- Gives an M10 thread to the closed steel tubes of a lift trolley's chassis, whose walls are 4 mm thick. The inside of the tube can't be reached.
- Datum: the wall's outer face. The neighbour bolts flat against it, so nothing may stand proud.
- The wall may be drilled to suit. At the tightest place there are 46 mm from the outer face to the opposite wall.
- Screws enter 15 to 16 mm deep.
- Four hold a track frame and see up to 2 kN of pull each. Two clamp a steering housing. One carries a service prop: 1.5 kN across the axis, 15 mm out from the wall.
- The frame is powder coated afterwards.
- 1,400 a year.

Four millimetres of wall would hold fewer than three turns of M10, so the thread needs a body of its own. I turn a plain slug from S235 bar, which welds easily: 20 mm in diameter, 20 mm long, threaded right through.

The length takes the deepest screw, 16 mm, with 4 mm to spare. That is about one and a half diameters of engagement, enough in mild steel.

The slug sits in a 20.2 mm hole, flush with the wall. A 2.5 mm chamfer round its edge makes the groove for the weld, which is then dressed flat so the neighbour seats on the wall. The weld ring is about 157 mm², so 2 kN stresses it to 13 MPa. Both ends have the chamfer, so the welder can't put it in the wrong way round. The thread is masked when the frame is coated.

The part in CadQuery (millimetres):

```python
"""Thread boss."""

import cadquery as cq

THREAD_BOSS = (20, 20)

size = THREAD_BOSS
thread = 10
edge = 2.5

result = (
    cq.Workplane("XY")
    .circle(size[0] / 2)
    .extrude(size[1])
    .faces("<Z or >Z")
    .chamfer(edge)
    .faces(">Z")
    .workplane()
    .hole(thread)
)
```
